Design the duct round the pump impeller of a pool cleaning robot. The impeller is 58 mm across, turns at 3,500 rpm and pushes about 10.5 m³/h upward. Heights are from the faces of three screw bosses that hang from the shell, 42 mm from the axis at right, front and left, cored for 2.9 mm screws. The impeller spans from 22 to 4 mm below these faces.

The duct leaves through a round hole in the shell, 66.8 mm wide at 10 mm above the faces, and carries a 70 mm grille whose underside is at 13.5 mm and which has a central screw hole. Below, four guide ribs leave a 66.3 mm circle for the duct. A child's finger must not get down to the blades. It works in chlorinated water and sun; 20,000 a year.

The blades need a close, round wall, so the bore is 61 mm at its narrowest, which leaves about 1.6 mm at the tips. It opens at the foot into a small bell mouth, 1 mm below the impeller. The outside is 65.8 mm across at the foot, which leaves 0.25 mm to the guide ribs.

Above the impeller five vanes, 2.2 mm thick and 10 mm high, take swirl out of the stream. They also carry three guard rings and a central boss. Ring spacing is set by the finger: the widest gap at their foot is 5.6 mm.

Three ears, 3 mm thick, lie under the shell's bosses. The central boss rises to the grille and is cored for its single 2.9 mm screw.

It is moulded in ASA. The mould parts level with the underside of the vanes, and the bore widens slightly both ways from there, so both halves draw without slides.

CAD program (CadQuery, mm):

```python
"""Guide ring. The impeller's duct, with a bell mouth, straightening vanes, and rings that keep a child's finger out.

Drawn about the impeller's axis, with x to the right, y forward and z up; the faces of the shell's bosses lie at z = 213.
"""

import math
import cadquery as cq

DRAFT = 1
GRILLE_Z = 226.5
DUCT_D, DUCT_LOW, DUCT_EAR_Z, DUCT_EAR_R, DUCT_EAR_ANGLES, VANES = 61, 190, 213, 42, (0, 90, 180), 5
DUCT_T = 2.4
GUARD_RINGS = (10.4, 17.5, 24.5)


def taper_pin(at, way, d, length, draft=DRAFT):
    """A round boss or core pin that narrows from its root."""
    return cq.Solid.makeCone(d / 2, d / 2 - length * math.tan(math.radians(draft)), length, cq.Vector(*at), cq.Vector(*way))


def pilot(at, way, screw, depth):
    """The cored hole for a thread-forming screw."""
    return taper_pin(at, way, 0.8 * screw, depth, 0.5)


def rounded_outline(length, width, radius, grow=0):
    return cq.Sketch().rect(length + 2 * grow, width + 2 * grow).vertices().fillet(radius + grow)


def drafted(length, width, radius, at, height, draft=DRAFT):
    """A round-cornered block that narrows from its face at `at`, upward or downward."""
    near = rounded_outline(length, width, radius)
    far = rounded_outline(length, width, radius, -abs(height) * math.tan(math.radians(draft)))
    return (
        cq.Workplane("XY", origin=at)
        .placeSketch(near, far.moved(cq.Location(cq.Vector(0, 0, height))))
        .loft(ruled=True)
    )


r, ear_low = DUCT_D / 2, DUCT_EAR_Z - 3

profile = cq.Workplane("XZ").polyline([
    (r + 0.25, DUCT_LOW + 2), (r + 1.2, DUCT_LOW), (r + DUCT_T, DUCT_LOW), (r + 2.8, DUCT_EAR_Z),
    (r + 2.55, GRILLE_Z), (r + 0.25, GRILLE_Z), (r, DUCT_EAR_Z),
]).close()
for guard in GUARD_RINGS:
    profile = profile.polyline([
        (guard - 0.8, DUCT_EAR_Z), (guard + 0.8, DUCT_EAR_Z),
        (guard + 0.7, DUCT_EAR_Z + 5), (guard - 0.7, DUCT_EAR_Z + 5),
    ]).close()
ring = profile.revolve(360, (0, 0, 0), (0, 1, 0))

ring = ring.union(cq.Workplane(obj=taper_pin((0, 0, DUCT_EAR_Z), (0, 0, 1), 8, GRILLE_Z - DUCT_EAR_Z)))

vane = drafted(r - 0.5, 2.2, 0.5, (r / 2 + 2, 0, DUCT_EAR_Z), 10)
for i in range(VANES):
    ring = ring.union(vane.rotate((0, 0, 0), (0, 0, 1), 90 + i * 360 / VANES))

ear = (
    cq.Workplane("XY", origin=(DUCT_EAR_R - 3, 0, ear_low))
    .rect(15, 10)
    .extrude(3)
    .edges("|Z")
    .fillet(2)
    .faces(">Z")
    .workplane(origin=(DUCT_EAR_R, 0, DUCT_EAR_Z))
    .hole(2 * 1.65)
)
for angle in DUCT_EAR_ANGLES:
    ring = ring.union(ear.rotate((0, 0, 0), (0, 0, 1), angle))

ring = ring.cut(cq.Workplane(obj=pilot((0, 0, GRILLE_Z), (0, 0, -1), 2.9, 11)))

result = ring
```
